- Draws air into a gas jet, mixes the two and leads them up to a burner head.
- Datum: the jet's tip, on the axis; heights upward.
- Head base: Rp 1 1/4 thread, 20 mm long, its lower face at +220.
- Jet holder: R 3/8 thread, 12 mm long, screwed in from below, its shoulder at -40.5.
- Air shutter on the holder: 45 mm across, 17 mm long, moving between -31 and -1. It goes in from the side, is turned by fingers and is locked by an M3 screw from the front.
- A twin stands 66 mm away, axis to axis.
- Jets: 3.8 or 2.7 mm, natural gas at 16 mbar.
- Load: 100 N sideways, 379 mm below the datum.
- The pair may weigh 1 kg.
- 3,000 a year.

Jet and throat must share an axis, so end plate, two straps, bell and tube are one casting. At 3,000 a year a gravity die pays, with a sand core for the bore and the windows. In A356 a piece weighs about 0.35 kg; a pair in iron would be about 1.9 kg.

The mouth is 44 mm wide and narrows to a 24 mm throat, which starts 52 mm (2.2 throats) after the jet. The last 160 mm widen to 33 mm at 1.6° a side, gently enough to regain pressure.

The windows are 47 × 30 mm, so the shutter passes in sideways. The straps, front and back, are 24 mm wide and 6 mm thick. The push puts 38 Nm into them, under 40 MPa. The front one is tapped M3.

The R 1 1/4 outlet is turned after casting, and the Rp 3/8 hole is tapped in a jig centred on the throat. A 3 mm boss lengthens that thread to 10 mm.

The model, in CadQuery:

```python
"""Mixer. The origin is on the axis at the end plate's lower face, 38 mm below the jet's tip; the front is toward -y.

Constants ending in _Z are heights above the burner's gas inlet, 379 mm below the jet's tip.
"""

from math import radians, tan
import cadquery as cq

THREE_EIGHTHS = (16.662, 1.337)
INCH_QUARTER = (41.91, 2.309)
SHOWING = 2.5
OUTLET_L = 19
MOUTH_CHAMFER = 1
FLANGE_T = 3
FLANGE_Z = 600
SPIGOT_L = FLANGE_T + 1
FLANGE_TOP = FLANGE_Z + FLANGE_T
BASE_Z = FLANGE_TOP - SPIGOT_L
END_Z, END_T, END_R, DRAFT, WINDOW_H = 341, 7, 2, 2, 30
BELL_D, BELL_LAND, BELL_ANGLE, BELL_BLEND, NECK_D, MIXER_D, MIXER_LAND, FLARE_L = 55, 2, 16, 30, 32, 38, 12, 4
MOUTH_D, ENTRY_D, ENTRY_L, THROAT_D, THROAT_L, EXIT_D, DIFFUSER_L = 44, 26, 35, 24, 53, 33, 160
BOSS_D, BOSS_H, WINDOW_W, WINDOW_R = 27, 3, 47, 1.5
STRAP_W, STRAP_OUT, STRAP_R, STRAP_LAP, STRAP_LEG, STRAP_ANGLE = 24, 29.5, 3.5, 4, 24, 28
MOUTH_H = END_T + WINDOW_H
BELL_KNEE = MOUTH_H + BELL_LAND + (BELL_D - NECK_D) / 2 / tan(radians(BELL_ANGLE))
FLARE_H = BASE_Z - SHOWING - END_Z
MIXER_L = FLARE_H + OUTLET_L
LOCK_H = 17
RELIEF_PITCHES = 0.75


def section(*points, blends=()):
    """A closed outline; blends: (corner's index, radius)."""
    outline = cq.Sketch().polygon([*points, points[0]])
    for k, r in blends:
        outline = outline.reset().vertices(cq.NearestToPointSelector((*points[k], 0))).fillet(r)
    return outline.reset()


def round_piece(*points, blends=()):
    """A round piece from its (radius, z) outline."""
    return cq.Workplane("XZ").placeSketch(section(*points, blends=blends)).revolve(360, (0, 0, 0), (0, 1, 0))


def mixer_bore():
    """Inlet cone, throat and diffuser."""
    return round_piece((0, MOUTH_H), (MOUTH_D / 2, MOUTH_H), (ENTRY_D / 2, MOUTH_H + ENTRY_L), (THROAT_D / 2, MOUTH_H + THROAT_L),
                       (THROAT_D / 2, MIXER_L - DIFFUSER_L), (EXIT_D / 2, MIXER_L), (0, MIXER_L), blends=[(2, BELL_BLEND)])


def mixer_casting():
    """End plate, two straps, bell and tube in one; the die parts at y = 0 and a sand core forms bore and window."""
    knee = MOUTH_H + 1
    side = [(STRAP_OUT - STRAP_LAP - STRAP_R, END_T - STRAP_LAP - STRAP_R), (STRAP_OUT, END_T), (STRAP_OUT, knee),
            (STRAP_OUT - STRAP_LEG * tan(radians(STRAP_ANGLE)), knee + STRAP_LEG)]
    profile = section(*side, *[(-y, z) for y, z in side[::-1]],
                      blends=[(2, BELL_BLEND / 2), (5, BELL_BLEND / 2), (1, STRAP_R + 1), (6, STRAP_R + 1)])
    straps = (
        cq.Workplane("YZ").placeSketch(profile).extrude(STRAP_W / 2, both=True)
        .edges().filter(lambda e: abs(e.Center().x) > 1 and abs(e.Center().y) > 1).fillet(STRAP_R)
    )
    window = (
        cq.Workplane("XY").box(2 * STRAP_W, WINDOW_W, WINDOW_H)
        .edges("|X").fillet(WINDOW_R)
        .translate((0, 0, END_T + WINDOW_H / 2))
    )
    plate = round_piece((0, 0), (BELL_D / 2, 0), (BELL_D / 2, END_T), (BOSS_D / 2 + BOSS_H, END_T), (BOSS_D / 2, END_T + BOSS_H), (0, END_T + BOSS_H),
                        blends=[(1, END_R)])
    bell = round_piece((0, MOUTH_H), (BELL_D / 2, MOUTH_H), (BELL_D / 2, MOUTH_H + BELL_LAND), (NECK_D / 2, BELL_KNEE),
                       (MIXER_D / 2, FLARE_H - FLARE_L - MIXER_LAND), (MIXER_D / 2, FLARE_H - FLARE_L),
                       (INCH_QUARTER[0] / 2, FLARE_H), (0, FLARE_H), blends=[(3, BELL_BLEND)])
    thread = (
        cq.Workplane("XY", origin=(0, 0, FLARE_H)).circle(INCH_QUARTER[0] / 2).extrude(OUTLET_L)
        .faces(">Z").edges().chamfer(RELIEF_PITCHES * INCH_QUARTER[1])
    )
    # draft under the end plate
    rise = BELL_D * tan(radians(DRAFT))
    draft = (
        cq.Workplane("YZ")
        .polyline([(0, 0), (BELL_D, rise), (BELL_D, -BELL_D), (-BELL_D, -BELL_D), (-BELL_D, rise)]).close()
        .extrude(BELL_D, both=True)
    )
    return straps.cut(window).union(plate).union(bell).union(thread).cut(mixer_bore()).cut(draft)


mixer = (
    mixer_casting()
    .copyWorkplane(cq.Workplane("YX"))
    .cskHole(THREE_EIGHTHS[0], THREE_EIGHTHS[0] + 2 * MOUTH_CHAMFER, 90, END_T + BOSS_H)  # Rp 3/8
    .copyWorkplane(cq.Workplane("XZ", origin=(0, -STRAP_OUT, END_T + LOCK_H)))
    .hole(3, STRAP_OUT - WINDOW_W / 2)  # M3
)

result = mixer
```
